Please design the panel that closes the rear of a bench instrument and carries its connectors. We need 200 a year. Heights are from the bench, sideways places from the centreline.

- The base floor's top is at 22.7, between kerbs 298 apart and 44 high that stop just ahead of the panel. Three M4 screws come up through it at 0 and ±100, 12 mm ahead of the panel's outer face. The base is bare galvanised steel and carries the mains earth.
- The side panels are 358 apart inside from 86 to 154, narrowing to 338 at the floor. Their rear flanges lie on our outer face, with M4 screws at ±165.8, heights 100 and 138.
- Their top ledges, at 154 to 155, reach in to ±158.
- The hood overlaps us above 155.5, with M4 screws at ±120, height 167. Its rear has 25 upright slots, 36 × 3, centred at height 232.
- Mains inlet: opening 28 × 48, M3 screws 40 apart, centred 100 right (seen from the front), height 75.
- D-sub: opening 19 × 11, screws 25 apart, 60 left, height 85.

Inside, up to 75 W becomes heat. IP20 and protective earthing apply.

The M4 screws and the inlet's arrive from outside or below, so the panel must hold their nuts. I choose 1.5 mm galvanised steel, laser-cut with one bend, and size the holes for clinch nuts. The zinc stays unpainted, so the screwed joint to the base also bonds the panel to earth.

The foot flange is 20 deep and 293 wide, which fits between the kerbs. From 3.5 mm above the floor the wall widens past the kerbs' ends; that step keeps the wide part clear of the bend. It follows the side panels with about 2 mm of gap. At 152 it narrows to 313 to pass between the ledges, and rises to 178 inside the hood, 11 mm past the hood's screws.

Twenty-three upright slots, 36 × 3, let cool air in: about 23 × 106 = 2,400 mm². At 3 mm wide they keep out the 12.5 mm probe of IP20. The air leaves by the hood's slots, 104 mm higher. With the inside 35 K above the room, this draught of about 0.53 L/s carries 0.53 × 1.2 × 35 = 22 W, and some 0.3 m² of steel round the rear passes 0.3 × 5 × 35 = 53 W. Together that is the 75 W, so what stands inside must bear about 60 °C in a room at 25 °C. The connector openings have rounded corners and are cut in the same pass.

The part in CadQuery (millimetres):

```python
"""Rear panel. x runs rearward from the instrument's front, y to the left from the centreline, z up from the bench;
the panel's outer face is at x = 392.79."""

import cadquery as cq

SKIN = 1.21
PLATE = 1.52
SIDES = (1, -1)  # left, right
HALF, DEPTH = 180, 394
Z_FOOT = 20
Z_CREASE = 86
Z_SEAM = 155
TUCK = 10
LEDGE = 22
VENT_LENGTH, VENT_WIDTH, VENT_PITCH = 36, 3, 9
REAR_VENTS = (0, 128, 23)
TAB_HOLE = 13
TAB_Y = HALF - SKIN - TAB_HOLE
Z_BASE = Z_FOOT + SKIN
Z_FLOOR = Z_BASE + PLATE
Z_EAR = Z_FLOOR + 3.5  # beside its foot flange the wall ends above the bend
BASE_HALF = 150.5
FOOT_FLANGE = 20
REAR_X = DEPTH - SKIN
Z_REAR = 178
CLINCH = {3: (4.2, 6.3, 1.5), 4: (5.4, 7.9, 2)}  # shank, body, height
RETURN_SCREWS = [(s * TAB_Y, z) for s in SIDES for z in (100, 138)]
HOOD_SCREWS = [(s * 120, 167) for s in SIDES]
FLANGE_SCREWS = [(REAR_X - 12, y) for y in (-100, 0, 100)]
INLET_AT, INLET_CUT, INLET_HOLES = (-100, 75), (28, 48), 40
DSUB_AT, DSUB_CUT, DSUB_HOLES = (60, 85), (19, 11), 25


def waist(z):
    """Half the width of the lower body below its crease."""
    return HALF - TUCK * (Z_CREASE - z) / (Z_CREASE - Z_FOOT)


def both_sides(corners):
    """A symmetric outline from the corners of its left half."""
    return [*corners, *((-y, z) for y, z in reversed(corners))]


def punch(plane, places, d, t):
    """Cutters for plain holes, from this workplane to t along its normal."""
    return plane.pushPoints(places).circle(d / 2).extrude(t)


def vents(plane, y, z, count):
    """Cutters for a row of upright slots."""
    return (
        plane.center(y, z)
        .rarray(VENT_PITCH, 1, count, 1)
        .slot2D(VENT_LENGTH, VENT_WIDTH, 90)
        .extrude(-PLATE)
    )


INLET_SCREWS = [(INLET_AT[0] + s * INLET_HOLES / 2, INLET_AT[1]) for s in SIDES]
DSUB_SCREWS = [(DSUB_AT[0] + s * DSUB_HOLES / 2, DSUB_AT[1]) for s in SIDES]

x, foot, wide, neck, under = REAR_X, BASE_HALF - 4, HALF - 3, HALF - LEDGE - 1.5, Z_SEAM - 3
rear = cq.Workplane("YZ", origin=(x, 0, 0))
floor = cq.Workplane("XY", origin=(0, 0, Z_FLOOR))

wall = (
    rear.polyline(both_sides([(waist(Z_EAR) - 3, Z_EAR), (wide, Z_CREASE), (wide, under), (neck, under), (neck, Z_REAR)]))
    .close()
    .extrude(-PLATE)
)

# foot flange with its bend, up to the wall's ears
flange = (
    cq.Workplane("XZ")
    .moveTo(x - FOOT_FLANGE, Z_FLOOR)
    .lineTo(x - 2 * PLATE, Z_FLOOR)
    .tangentArcPoint((2 * PLATE, 2 * PLATE))
    .lineTo(x, Z_EAR)
    .lineTo(x - PLATE, Z_EAR)
    .lineTo(x - PLATE, Z_FLOOR + 2 * PLATE)
    .tangentArcPoint((-PLATE, -PLATE))
    .lineTo(x - FOOT_FLANGE, Z_FLOOR + PLATE)
    .close()
    .extrude(foot, both=True)
)

# IEC 60320 C14 inlet with switch and fuse
inlet = rear.center(*INLET_AT).rect(*INLET_CUT).extrude(-PLATE).edges("|X").fillet(1)
# DE-9
dsub = rear.center(*DSUB_AT).rect(*DSUB_CUT).extrude(-PLATE).edges("|X").fillet(2)

panel = (
    wall.union(flange)
    .cut(inlet)
    .cut(dsub)
    .cut(vents(rear, *REAR_VENTS))
    .cut(punch(rear, [*RETURN_SCREWS, *HOOD_SCREWS], CLINCH[4][0], -PLATE))
    .cut(punch(rear, INLET_SCREWS, CLINCH[3][0], -PLATE))
    .cut(punch(rear, DSUB_SCREWS, 3.1, -PLATE))
    .cut(punch(floor, FLANGE_SCREWS, CLINCH[4][0], PLATE))
)

result = panel
```
